When a robot arm is set up, its shoulder must be stopped at zero with a loose 4 mm setting pin. This part guides the pin from outside.

- It sits on a fixed round sleeve, 76 mm outside and 3 mm thick.
- Measured from the sleeve's end and along one line, the sleeve has a 4.2 mm hole at 5.5 mm and an M3 thread at 12.5 mm.
- Under the 4.2 mm hole, the turning hub has a reamed 4 mm hole, its surface 34.5 mm from the axis.
- The pin must point at the axis, and slide in and out by hand.
- Nothing may reach past the sleeve's end, where the shoulder turns.
- Load: hand force only. It stays on the robot, indoors.
- 120 a year.

A pin is only as straight as its guide is long. The sleeve's wall gives 3 mm, and its hole is loose, so the block adds 10 mm of reamed 4 mm bore above the sleeve.

The underside is a saddle of 76 mm diameter, cut with a ball mill. It beds on the sleeve and points the bore at the axis. It also keeps the block from twisting, so one M3 screw is enough. The screw's 3.4 mm hole lets the block shift 0.2 mm each way, and the pin has only 0.1 mm of room in the sleeve's hole. So the screw is tightened with the shoulder at zero and the pin in the hub.

Screw and pin lie 7 mm apart. The screw's head sinks into a 6 mm counterbore, with 5 mm of block under it and 2 mm of metal between it and the pin's bore. That leads to a 16 mm square with its corners cut, which ends 1 mm short of the sleeve's end.

6061-T6 is hard enough for a pin used only at set-up, and it is milled from both sides.

The part in FreeCAD (millimetres):

```python
"""Index block. A 4 mm setting pin drops through it into the shoulder hub when the shoulder stands at zero.

The origin lies on the sleeve's axis, 9 mm inside the sleeve's end; x runs toward that end, and z outward along the pin.
INDEX_X, INDEX_SCREW_X and INDEX_PIN_X count from the robot's middle, where the sleeve ends at 119.
"""

import FreeCAD as App
import Part
from FreeCAD import Vector

CLEARANCE = {2: 2.4, 2.5: 2.9, 3: 3.4, 4: 4.5}
COUNTERBORE = {2: 4.3, 2.5: 5, 3: 6, 4: 7.5}
SLEEVE_D = 76
INDEX_X = 110
INDEX_SIZE = 16
INDEX_TOP = 48
INDEX_SCREW_X = 106.5
INDEX_SCREW_Z = 43
INDEX_PIN_X = 113.5


def plain(d, depth, place):
    """A cutter that goes depth down from place and stands 0.5 above it."""
    return Part.makeCylinder(d / 2, depth + 0.5, place - Vector(0, 0, depth))


def counterbored(d, depth, grip, place):
    return plain(CLEARANCE[d], depth, place).fuse(plain(COUNTERBORE[d], depth - grip, place))


def saddle(top):
    """A block with cut corners that sits on the sleeve; x runs along the sleeve."""
    half, cut = INDEX_SIZE / 2, 2
    corners = [
        (half, half - cut), (half - cut, half),
        (cut - half, half), (-half, half - cut),
        (-half, cut - half), (cut - half, -half),
        (half - cut, -half), (half, cut - half),
    ]
    points = [Vector(x, y, top) for x, y in corners]
    body = Part.Face(Part.makePolygon(points + points[:1])).extrude(Vector(0, 0, SLEEVE_D / 2 - 2 - top))
    sleeve = Part.makeCylinder(SLEEVE_D / 2, 2 * INDEX_SIZE, Vector(INDEX_SIZE, 0, 0), Vector(-1, 0, 0))
    return body.cut(sleeve)


block = saddle(INDEX_TOP)
block = block.cut(counterbored(3, 11, 11 - INDEX_TOP + INDEX_SCREW_Z, Vector(INDEX_SCREW_X - INDEX_X, 0, INDEX_TOP)))
block = block.cut(plain(4, 11, Vector(INDEX_PIN_X - INDEX_X, 0, INDEX_TOP)))

result = block.removeSplitter()
Part.show(result)
```
